The back cushion of a walking exoskeleton has a sewn cloth cover, with two shoulder straps stitched to its face near the top. A strip is wanted to finish the cover's face between the straps.

Measured from the cushion's centreline and top edge:

- Shoulder straps: 60 mm wide, centred 66 mm to either side, running up over the top edge.
- The cover's face is flat up to 9 mm below the top edge and rounds off above that.
- The strip is sewn to the cover and lies against the wearer's clothing, so it must be thin and soft.
- It should not run under the straps.
- 100 a year.

The straps' inner edges stand 72 mm apart. A strip 71 mm long fits between them with 0.5 mm to spare at each end, so no strap is sewn over a double layer.

It is a plain rectangle of 1 mm fabric, cut flat by laser, thin enough not to be felt through clothing. At 18 mm wide it has room for a row of stitches along each long edge. Set with its upper edge 10 mm below the cushion's top, it stays 1 mm clear of the rounding and lies flat, so it needs no shaping or darts.

The part in build123d (millimetres):

```python
"""Pad hem.

x runs along the strip from one end, 35.5 mm to the side of the cushion's centreline; y points up from 19 mm below its top edge; z = 0 lies on the cover.
"""

import math
from collections import namedtuple
from build123d import *

STRAP_X = 66
STRAP_W = 60
Sheet = namedtuple("Sheet", "blank thickness bends")


def outline(corners):
    """The face inside the corners."""
    points, bits = [Vector(c[0], c[1]) for c in corners], []
    for k, (corner, p) in enumerate(zip(corners, points)):
        if len(corner) < 3 or not corner[2]:
            bits.append((p, None, p))
            continue
        a, b = (points[k - 1] - p).normalized(), (points[(k + 1) % len(points)] - p).normalized()
        half = math.acos(a.dot(b)) / 2
        reach = corner[2] / math.tan(half)
        bits.append((p + a * reach, p + (a + b).normalized() * (corner[2] / math.sin(half) - corner[2]), p + b * reach))
    edges = []
    for (start, middle, end), (onward, _, _) in zip(bits, bits[1:] + bits[:1]):
        if middle is not None:
            edges.append(Edge.make_three_point_arc(start, middle, end))
        if (onward - end).length > 1e-6:
            edges.append(Edge.make_line(end, onward))
    return Face(Wire(edges))


def rect(x0, x1, y0, y1, r=0):
    return outline([(x0, y0, r), (x1, y0, r), (x1, y1, r), (x0, y1, r)])


def disc(diameter, at=(0, 0)):
    return Face(Wire.make_circle(diameter / 2, Plane((at[0], at[1], 0))))


def discs(diameter, points):
    return [disc(diameter, p) for p in points]


def slab(sketch, low, high, mode=Mode.ADD, on=Plane.XY):
    """Extrudes one sketch or several between two heights over a plane."""
    faces = [on.offset(min(low, high)) * f for s in (sketch if isinstance(sketch, list) else [sketch]) for f in s.faces()]
    extrude(faces, amount=abs(high - low), dir=on.z_dir, mode=mode)


def k_factor(thickness, radius):
    return 0.38 if radius <= thickness else 0.43 if radius <= 3 * thickness else 0.5


def allowance(thickness, angle, radius):
    return math.radians(abs(angle)) * (radius + k_factor(thickness, radius) * thickness)


def unrolled(thickness, *run):
    """The flat length of a run of straights and bends, and each bend as (start, angle, radius)."""
    x, bends = 0, []
    for bit in run:
        if isinstance(bit, tuple):
            bends.append((x, *bit))
        x += allowance(thickness, *bit) if isinstance(bit, tuple) else bit
    return x, bends


def after_bends(thickness, bends):
    """Where the flat beyond these bends comes to lie."""
    place = Location()
    for start, angle, radius in bends:
        height = thickness + radius if angle > 0 else -radius
        place = place * Pos(start, 0, height) * Rot(0, -angle, 0) * Pos(-start - allowance(thickness, angle, radius), 0, -height)
    return place


def band(width, thickness, *run, corner=0, holes=(), hole=4.5):
    length, bends = unrolled(thickness, *run)
    blank = rect(0, length, -width / 2, width / 2, corner)
    return Sheet(blank - discs(hole, holes) if holes else blank, thickness, bends)


def flat_pad_hem():
    return band(18, 1, 2 * STRAP_X - STRAP_W - 1)


sheet = flat_pad_hem()

blank, t, bends = sheet
box = blank.bounding_box()
with BuildPart() as p:
    x = box.min.X
    for k, (start, angle, radius) in enumerate([*bends, (box.max.X, 0, 0)]):
        place = after_bends(t, bends[:k])
        if start - x > 0.001:
            slab(blank & rect(x, start, box.min.Y - 1, box.max.Y + 1), 0, t, on=Plane(place))
        x = start + allowance(t, angle, radius)
        if angle:
            hinge = Axis((start, 0, t + radius if angle > 0 else -radius), (0, -angle, 0)).located(place)
            for strip in (blank & rect(start + 0.01, x - 0.01, box.min.Y - 1, box.max.Y + 1)).faces():
                across = strip.bounding_box()
                revolve(place * (Plane.YZ.offset(start) * rect(across.min.Y, across.max.Y, 0, t)), hinge, abs(angle))

result = p.part
```
